The left drive wheel of a 3.9 kg robot hangs on a swinging arm that also houses its gears and motor. Datum: the pivot axis at the gear room's floor; x to the axle, y up, z outward.

- Motor on the pivot axis, inboard: 24.4 mm diameter, two M3 screws 17 mm apart.
- Gears on 2 mm pins at x = 12, 27.6 and 46.15, tip radii 9.4, 11.8 and 14.1; axle gear at 66.15, radius 15.4. A cover closes the room at z = 8.8.
- Axle bearing 16 x 5 mm, z = -15 to -10.
- The arm turns 29 degrees in a 27.8 mm bore, in a wall from z = -5 to -7. Outboard, an 8 mm trunnion on the cover turns in a wall from z = 13 to 15.
- A spring hook pulls 28 N toward the axle at (-8.2, 20.4, 4.2). A housing wall stands at z = 13.
- The tyre's face is at z = -2.6, hollow within 28 mm of the axle, but for a hair guard of 22 mm bore that stands round the axle from z = -9 inward.
- A reflective switch 15 mm below the pivot, z = -15, sees the arm only when it hangs.
- Wheel: 20 N, 0.5 N m. 300,000 a year.

Gear centres and bearing must keep their places under load, so I make arm and gear case one moulding in nylon with 30% glass.

It is a tub that follows the gears, with walls of about 2 mm and a stepped rim that locates the cover. Four bosses take the cover's screws. Behind the motor plate a sleeve, 27.6 mm outside and 1.45 mm thick, surrounds the motor and is the pivot's inboard end; the cover's trunnion is the outboard one, and keeps the arm from tilting. That needs no extra shaft, and the motor's lead leaves on the axis. A raised pad beside the sleeve takes side thrust on the wall.

The bearing sits in a boss inside the wheel's hollow, pressed in against a lip.

The spring's peg is 4.8 mm thick on a 22 mm horn. With 28 N acting 3.8 mm above its root, it bends to about 10 MPa. It ends 0.6 mm from the housing wall, too near for the hook's wire to slip off. Part of the sleeve runs on as a flag, which turns over the switch when the arm drops.

The model, in FreeCAD:

```python
"""Left wheel arm."""

import math
import FreeCAD as App
import Part
from FreeCAD import Vector


def polar(r, angle, about=(0, 0)):
    return about[0] + r * math.cos(math.radians(angle)), about[1] + r * math.sin(math.radians(angle))


def chain(stages):
    """Gear centres from the motor on, along the x axis."""
    centres = [(0, 0)]
    for m, a, b in stages:
        centres.append((centres[-1][0] + m * (a + b) / 2, 0))
    return centres


THIN = 1.8
DRAFT = 0.6
CORNER = 0.9
SMALL_PILOT = 0.9
GEAR_ROOM = 8.8
PLANE_A = (0.6, 4.2)
SHIFT = 0.3
PIN_D = 2
PIN_L = 12
NOSE_R = 12.6
JOURNAL_R = 13.8
JOURNAL_CORNER = 0.7
MOTOR_R = 12.2
BOSS_R, SCREW_R, THREAD = 3.2, 8.5, 3  # the motor's face
PRESS = 0.04  # on the radius of the bearing's seat; the bearing also lies between shoulders
FIRST, SECOND, THIRD, FOURTH = (0.5, 12, 36), (0.6, 14, 38), (0.7, 14, 39), (0.8, 13, 37)
WHEEL_STAGES = [FIRST, SECOND, THIRD, FOURTH]
WHEEL_TRAIN = chain(WHEEL_STAGES)
WHEEL_LID_SCREWS = [(18.6, 12), (18.6, -12), (54.6, 15), (54.6, -15)]
ARM_X = 135.6
ARM_LEAN = 10
HUB_ROOM = 16
HORN_R = 22
HORN_LEAN = 12
PEG_R = 2.4
WELL_X = (107.5, 148.6)


def narrowing(start, end, slope):
    return abs(end - start) * math.tan(math.radians(slope))


def disc(r, start, end, slope=DRAFT, at=(0, 0)):
    """A round prism from start to end, narrowing by the draft as it goes."""
    base, way, height = Vector(at[0], at[1], start), Vector(0, 0, end - start), abs(end - start)
    if slope:
        return Part.makeCone(r, r - narrowing(start, end, slope), height, base, way)
    return Part.makeCylinder(r, height, base, way)


def discs(r, points, start, end, slope=DRAFT):
    return [disc(r, start, end, slope, p) for p in points]


def wall_levels(start, end, slope, grow, radius):
    """Heights and offsets of the points that a wall's section runs through."""
    foot = grow - narrowing(start, end, slope)
    if not radius:
        return [(start, grow), (end, foot)]
    lean, back = math.radians(slope), 1 if start > end else -1
    middle = foot + radius * (math.tan(lean) - 1 / math.cos(lean))
    angles = (-lean, -(math.pi / 2 + lean) / 2, -math.pi / 2)
    return [(start, grow), *((end + back * radius * (1 + math.sin(a)), middle + radius * math.cos(a)) for a in angles)]


def hull(circles, start, end, slope, grow=0, radius=0):
    """The band stretched round circles (x, y, r), as a prism that narrows from start to end. radius rounds the edges at the end."""
    outer = [max(circles, key=lambda c: c[0] * math.cos(math.radians(a + 0.3)) + c[1] * math.sin(math.radians(a + 0.3)) + c[2]) for a in range(360)]
    ring = [c for c, before in zip(outer, [outer[-1], *outer]) if c != before]
    following = [*ring[1:], ring[0]]
    leave = [math.degrees(math.atan2(b[1] - a[1], b[0] - a[0]) - math.acos((a[2] - b[2]) / math.hypot(b[0] - a[0], b[1] - a[1]))) for a, b in zip(ring, following)]
    levels = wall_levels(start, end, slope, grow, radius)

    def section(c, angle):
        points = [Vector(*polar(c[2] + g, angle, c), z) for z, g in levels]
        edges = [Part.makeLine(points[0], points[1])]
        if radius:
            edges.append(Part.Arc(*points[1:]).toShape())
        return edges

    faces, rims = [], [[], []]
    for c, after, come, go in zip(ring, following, [leave[-1], *leave], leave):
        sweep = (go - come) % 360
        for rim, (z, g) in zip(rims, (levels[0], levels[-1])):
            p, q, r = [Vector(*polar(c[2] + g, come + k * sweep / 2, c), z) for k in range(3)]
            s = Vector(*polar(after[2] + g, go, after), z)
            rim.append(Part.Arc(p, q, r).toShape())
            rim.append(Part.LineSegment(r, s).toShape())
        faces += [e.revolve(Vector(c[0], c[1], 0), Vector(0, 0, 1), sweep) for e in section(c, come)]
        faces += [e.extrude(s - r) for e in section(c, go)]
    faces += [Part.Face(Part.Wire(rim)) for rim in rims]
    return Part.Solid(Part.Shell(faces))


def sector(r0, r1, first, last, start, end, slope=DRAFT):
    """A piece of a ring between two angles, with draft on all its sides."""
    ring = disc(r1, start, end, slope).cut(disc(r0, start, end, -slope))
    corners = [Vector(0, 0, start), Vector(*polar(40, first), start), Vector(*polar(40, last), start)]
    lean = narrowing(start, end, slope) / math.sin(math.radians((last - first) / 2))
    wedge = Part.Face(Part.makePolygon([*corners, corners[0]])).extrude(Vector(*polar(lean, (first + last) / 2), end - start))
    return ring.common(wedge)


def pad(part, *pieces):
    return part.multiFuse(list(pieces)).removeSplitter()


def pocket(part, *pieces):
    for piece in pieces:
        part = part.cut(piece)
    return part


def level_edges(shape, z):
    return [e for e in shape.Edges if abs(e.CenterOfMass.z - z) < 0.01]


def root(part, r):
    """The sharp inside corner in which a round wall of radius r hangs from the plate."""
    return [e for e in level_edges(part, -THIN) if isinstance(e.Curve, Part.Circle) and abs(e.Curve.Radius - r) < 0.01]


# Circles that the walls of the gearbox keep clear of
wheels = [(*centre, m * (count / 2 + 1 - SHIFT) + 0.6) for centre, (m, _, count) in zip(WHEEL_TRAIN[1:], WHEEL_STAGES)]
WHEEL_ROOM = [(0, 0, NOSE_R), *wheels[:-1], (*WHEEL_TRAIN[-1], HUB_ROOM), *((*p, 1) for p in WHEEL_LID_SCREWS)]
AXLE, HORN = WHEEL_TRAIN[-1], polar(HORN_R, -90 - ARM_LEAN - HORN_LEAN)
BEARING_Z = -15


def make_right_wheel_arm():
    part = hull([(0, 0, 11), (*HORN, 3.4)], -THIN, 0.4, 1)

    # The half that carries the motor: walls, a locating lip, screw bosses and seats for the gear pins
    part = pad(part, hull(WHEEL_ROOM, -THIN, GEAR_ROOM + 0.8, 1, grow=THIN + 0.15))
    part = pocket(part, hull(WHEEL_ROOM, GEAR_ROOM + 0.8, GEAR_ROOM, 2, grow=0.9))
    # wider bends at the last two screws leave room for the floor's rounding; the screw bosses cover them
    part = pocket(part, hull([*WHEEL_ROOM[:-2], (54.66, 13, 3), (54.66, -13, 3)], GEAR_ROOM, 0, 1, radius=CORNER))
    part = pad(part, *discs(2.35, WHEEL_LID_SCREWS, 0, GEAR_ROOM, 1))
    part = pad(part, *discs(2.2, WHEEL_TRAIN[1:-1], 0, PLANE_A[0] - 0.15, 0))
    part = pad(part, *discs(2.2, WHEEL_TRAIN[2:-1], -THIN, -THIN - 0.9, 0))
    part = pocket(part, *discs(SMALL_PILOT, WHEEL_LID_SCREWS, GEAR_ROOM, 1.6))
    part = pocket(part, *discs(PIN_D / 2, WHEEL_TRAIN[2:-1], 1, (GEAR_ROOM - PIN_L) / 2 - 0.05, 0))
    part = pocket(part, disc(BOSS_R + 0.05, 1, -THIN, 0), *discs(THREAD / 2 + 0.15, [(0, SCREW_R), (0, -SCREW_R)], 1, -THIN, 0))

    part = pad(part, disc(PEG_R, 0.4, WELL_X[1] - ARM_X - 0.6, at=HORN))  # ends too near the housing's wall for the hook to slip off
    part = pad(part, disc(10, -THIN, BEARING_Z - 1.5, at=AXLE))
    part = part.makeFillet(CORNER, root(part, 10))

    # The sleeve round the motor, on which the gearbox swings
    part = pad(part, disc(JOURNAL_R, -8.4, -THIN, 0))
    part = part.makeFillet(JOURNAL_CORNER, root(part, JOURNAL_R))
    motor = disc(MOTOR_R + 0.15, -8.4, -THIN, 0)
    part = pocket(part, motor.makeFillet(JOURNAL_CORNER, level_edges(motor, -THIN)))

    part = pad(part, sector(13, 15.6, -20, 20, -THIN, -4.6))  # thrust pad
    part = pad(part, sector(MOTOR_R + 0.15, JOURNAL_R, 25, 62, -8.4, -18, 1))  # flag for the drop switch
    part = pocket(part, disc(PIN_D / 2, 1, -THIN - JOURNAL_CORNER - 0.1, 0, WHEEL_TRAIN[1]))  # the first pin's hole runs on through the corner
    part = pocket(part, disc(8.2, 0, BEARING_Z + 5, at=AXLE))
    part = pocket(part, disc(8 - PRESS, BEARING_Z + 5, BEARING_Z, 0, AXLE))  # the bearing is shut in between this seat's lip and the axle's shoulder
    part = pocket(part, disc(6.8, BEARING_Z, BEARING_Z - 1.5, 2, AXLE))
    return part.removeSplitter()


def make_left_wheel_arm():
    return make_right_wheel_arm().mirror(Vector(0, 0, 0), Vector(0, 1, 0))


result = make_left_wheel_arm()
Part.show(result)
```
